- Carries a drone's slide-in battery in a well of its plastic tank. The crew changes the pack from the rear, without tools.
- Datum: the well's front mounting face, its floor and its centre line.
- Well: 160 mm wide at the front with 12 mm corners. Sides and floor draw away toward the open rear.
- Front fixings: two M5 threads, 40 mm either side, 27 mm up.
- Rear support: a 1.9 mm shelf level with the floor, 235 to 258 mm back, with 4.5 mm holes 40 mm either side at 248.5 mm.
- Pack: 140 x 250 x 82 mm, 5.8 kg. Its rear handle has arms from 46 to 58 mm above its base, within 122 mm.
- An 8 mm foam pad, squeezed to 7 mm, lies ahead of the pack.
- Locking pin: 6 mm, grip 145 mm.
- Landing shock: 2 g down, 1 g sideways or lengthwise.
- Wet; 1,000 a year.

One sheet does it: 5052-H32, 1.52 mm, laser-cut and bent. At 1,000 a year that needs no form tool, and this alloy bends without cracking.

The tray is 144.5 mm wide to suit the pin's 145 mm grip, which leaves 0.7 mm beside the pack. Its sides are low rails, 20 mm high, that rise at the rear into two ears for the pin. The pin's 6.1 mm holes are 261.5 mm back and 63 mm up. There it touches the pack's rear face and passes 0.5 mm above the handle's arms, so one pin holds the pack in and down. At 1 g it carries only 5.8 x 9.81 = 57 N, plus the push of the pad.

The front wall is 130 mm wide, to miss the well's corners, and backs the foam pad. It narrows to a 50 mm hood that reaches over the pack's nose with 1 mm to spare. Two 104 x 92 mm windows lighten the floor. Flush studs at the rear bolt it to the shelf.

The model, in FreeCAD:

```python
"""Battery tray. Lies level in the tank's well, between the well's front wall and the shelf at the rear. It is open to the rear.
y runs to the rear, with the front mounting face at y = -72.5; x = 0 is the centre line and z = 0 the floor at the well's front."""

import FreeCAD as App
import Part
from FreeCAD import Vector

CLEAR = {3: 3.4, 4: 4.5, 5: 5.5}
PLATE_T = 1.52
TANK_BOSS_T = 2.5
WELL_FROM = -75
TRAY_FROM = WELL_FROM + TANK_BOSS_T
BATTERY_SIZE = (140, 250, 82)
BATTERY_PAD_SET = 7
HANDLE_BAR = 12
HANDLE_Z = 46
BATTERY_Y = TRAY_FROM + PLATE_T + BATTERY_PAD_SET + BATTERY_SIZE[1] / 2
LATCH_D = 6
LATCH_BORE = 6.1
LATCH_GRIP = 145
LATCH_AT = (BATTERY_Y + (BATTERY_SIZE[1] + LATCH_D) / 2, PLATE_T + HANDLE_Z + HANDLE_BAR + LATCH_D / 2 + 0.5)
TRAY_W, TRAY_TO, TRAY_H, TRAY_R, EAR_R = LATCH_GRIP - 0.5, LATCH_AT[0] + 9, 20, 3.5, 9
TRAY_END_W, TRAY_FRONT_H, TRAY_SCREW_X, TRAY_SCREW_Z, SHELF_STUD_Y = 130, 44, 40, 27, 176
HOOD_W, HOOD_REACH, HOOD_Z = 50, 32, PLATE_T + BATTERY_SIZE[2] + 1
TRAY_WINDOW, TRAY_WINDOW_Y = (104, 92), (-4, 106)


def both_sides(half):
    """A symmetric outline from its right half."""
    return [*half, *((-x, y) for x, y in reversed(half) if x)]


def shape(points):
    """A flat face through the points."""
    corners = [Vector(*p) for p in points]
    return Part.Face(Part.makePolygon([*corners, corners[0]]))


def panel(x0, x1, y0, y1, z=0):
    """A level plate with its underside at z."""
    return Part.makeBox(x1 - x0, y1 - y0, PLATE_T, Vector(x0, y0, z))


def shelf_studs():
    return [(side * TRAY_SCREW_X, SHELF_STUD_Y) for side in (-1, 1)]


def tray_holes():
    holes = [Part.makeCylinder(2, PLATE_T + 2, Vector(x, y, -1)) for x, y in shelf_studs()]  # flush clinch studs M4
    w, d = TRAY_WINDOW
    for y in TRAY_WINDOW_Y:
        window = Part.makeBox(w, d, PLATE_T + 2, Vector(-w / 2, y - d / 2, -1))
        holes.append(window.makeFillet(12, [e for e in window.Edges if e.BoundBox.ZLength > 1]))
    return holes


def tray_side(side):
    """A side wall above its bend, along the tray and up: a low rail that ends in the ear for the pin."""
    (y, z), foot, start = LATCH_AT, TRAY_R + PLATE_T, TRAY_FROM + TRAY_R + 2 * PLATE_T
    x = side * TRAY_W / 2
    outline = [(start, foot), (TRAY_TO, foot), (TRAY_TO, z + EAR_R), (y - EAR_R, z + EAR_R), (y - 4 * EAR_R, TRAY_H), (start, TRAY_H)]
    wall = shape([(x, *p) for p in outline]).extrude(Vector(-side * PLATE_T, 0, 0))
    corners = [e for e in wall.Edges if e.BoundBox.XLength > PLATE_T / 2 and e.CenterOfMass.z > foot + 1]
    wall = wall.makeFillet(EAR_R - 2, corners)
    return wall.cut(Part.makeCylinder(LATCH_BORE / 2, 2 * PLATE_T + 2, Vector(x - PLATE_T - 1, y, z), Vector(1, 0, 0)))


def tray_front():
    """The front wall between its bends, across the tray and up: it backs the pad and narrows to the hood."""
    outline = both_sides([(TRAY_END_W / 2, TRAY_R + PLATE_T), (TRAY_END_W / 2, TRAY_FRONT_H), (HOOD_W / 2, TRAY_FRONT_H + 8), (HOOD_W / 2, HOOD_Z - TRAY_R)])
    front = shape([(x, TRAY_FROM, z) for x, z in outline]).extrude(Vector(0, PLATE_T, 0))
    return front.cut([
        Part.makeCylinder(CLEAR[5] / 2, PLATE_T + 2, Vector(x, TRAY_FROM - 1, TRAY_SCREW_Z), Vector(0, 1, 0))
        for x in (-TRAY_SCREW_X, TRAY_SCREW_X)
    ])


half, end, hood, outer = TRAY_W / 2, TRAY_END_W / 2, HOOD_W / 2, TRAY_R + PLATE_T
start, nose = TRAY_FROM + outer + PLATE_T, TRAY_FROM + outer

floor = panel(outer - half, half - outer, start, TRAY_TO).fuse(panel(-end, end, nose, start))
floor = floor.removeSplitter().cut(tray_holes())

parts = []
for side in (-1, 1):
    x = side * (half - outer)
    section = shape([(x, start, 0), (x, TRAY_TO, 0), (x, TRAY_TO, PLATE_T), (x, start, PLATE_T)])
    parts.append(section.revolve(Vector(x, 0, outer), Vector(0, -side, 0), 90))
    parts.append(tray_side(side))

section = shape([(-end, nose, 0), (end, nose, 0), (end, nose, PLATE_T), (-end, nose, PLATE_T)])
parts.append(section.revolve(Vector(0, nose, outer), Vector(-1, 0, 0), 90))
parts.append(tray_front())

section = shape([(-hood, nose, HOOD_Z), (hood, nose, HOOD_Z), (hood, nose, HOOD_Z + PLATE_T), (-hood, nose, HOOD_Z + PLATE_T)])
parts.append(section.revolve(Vector(0, nose, HOOD_Z - TRAY_R), Vector(1, 0, 0), 90))
parts.append(panel(-hood, hood, nose, TRAY_FROM + HOOD_REACH, HOOD_Z))

result = floor.multiFuse(parts).removeSplitter()
Part.show(result)
```
